All supplies enter a robot through one plate at the back of its base. Lay out that plate.

Datum: centre of the base's opening.
- Opening: 172 x 240 mm (wide x high) in a flat face. Six M6 threads at (±100, ±135) and (±100, 0), with a rubber gasket between.
- To carry, all within the opening:
  - a conduit fitting: 70 mm bore, 100 mm square flange, four M5 screws at ±41 mm; its conduit comes up from the floor;
  - a motor socket: cut-out 112 x 36 mm, flange 140 x 43 mm, four M4 screws at (±65, ±16) from its centre;
  - a data socket, M20 x 1.5, 25 mm across flats;
  - two M6 earth screws.
- Plugs are pulled by hand; the conduit tugs as well.
- Water and slurry splash it.

One per robot, 40 a year.

The plate has to press a gasket evenly and hold threads, so I take 6 mm S235. It stays flat between six screws, and M4, M5 and M6 all get at least a full diameter of thread, so no nuts are needed behind it. Steel also suits the earth screws. It is laser cut, tapped and painted; both earth threads, and a pad round each on the outer face at least as wide as the lug, are masked, so that the lugs bear on bare steel.

The outline is 228 x 298 mm, which laps the opening by 28 mm at the sides and 29 mm at top and bottom and leaves 14 mm outside the screws' centres.

The conduit comes from the floor, so its 70 mm hole lies low, 55 mm below the centre. The wide motor socket goes to the top, 95 mm above the centre, where its cables don't cross the conduit. The strip between them takes the data socket at (60, 30) and one earth screw at (-60, 30). The second earth screw, at (-80, -20), uses the space beside the conduit's flange.

CAD program (CadQuery, mm):

```python
"""Connector panel."""

import cadquery as cq


def corners(x, y):
    return [(x, y), (-x, y), (-x, -y), (x, -y)]


CLEAR = {3: 3.4, 4: 4.5, 5: 5.5, 6: 6.6, 8: 9, 10: 11, 12: 13.5, 16: 17.5, 20: 22, 24: 25}
PANEL_SCREWS = corners(100, 135) + [(100, 0), (-100, 0)]
DRESS_D = 70

FITTING_SCREWS = corners(41, 41)
PANEL, PANEL_FITTING, MOTOR_SOCKET_AT, DATA_SOCKET_AT = 6, (0, -55), (0, 95), (60, 30)
PANEL_EARTHS = [(-60, 30), (-80, -20)]
MOTOR_SOCKET_SCREWS = corners(65, 16)
SOCKET_THREAD = 20

motor_opening = (
    cq.Workplane("XY", origin=(*MOTOR_SOCKET_AT, 0))
    .rect(112, 36)
    .extrude(PANEL)
    .edges("|Z")
    .fillet(3)
)

panel = (
    cq.Workplane("XY")
    .rect(228, 298)
    .extrude(PANEL)
    .edges("|Z")
    .fillet(10)
    .cut(motor_opening)
    .faces(">Z")
    .workplane(origin=(0, 0, PANEL))
    .pushPoints(PANEL_SCREWS)
    .hole(CLEAR[6])
    .faces(">Z")
    .workplane(origin=(*PANEL_FITTING, PANEL))
    .hole(DRESS_D)
    .faces(">Z")
    .workplane(origin=(*PANEL_FITTING, PANEL))
    .pushPoints(FITTING_SCREWS)
    .hole(5)
    .faces(">Z")
    .workplane(origin=(*MOTOR_SOCKET_AT, PANEL))
    .pushPoints(MOTOR_SOCKET_SCREWS)
    .hole(4)
    .faces(">Z")
    .workplane(origin=(*DATA_SOCKET_AT, PANEL))
    .hole(SOCKET_THREAD)
    .faces(">Z")
    .workplane(origin=(0, 0, PANEL))
    .pushPoints(PANEL_EARTHS)
    .hole(6)
)

result = panel
```
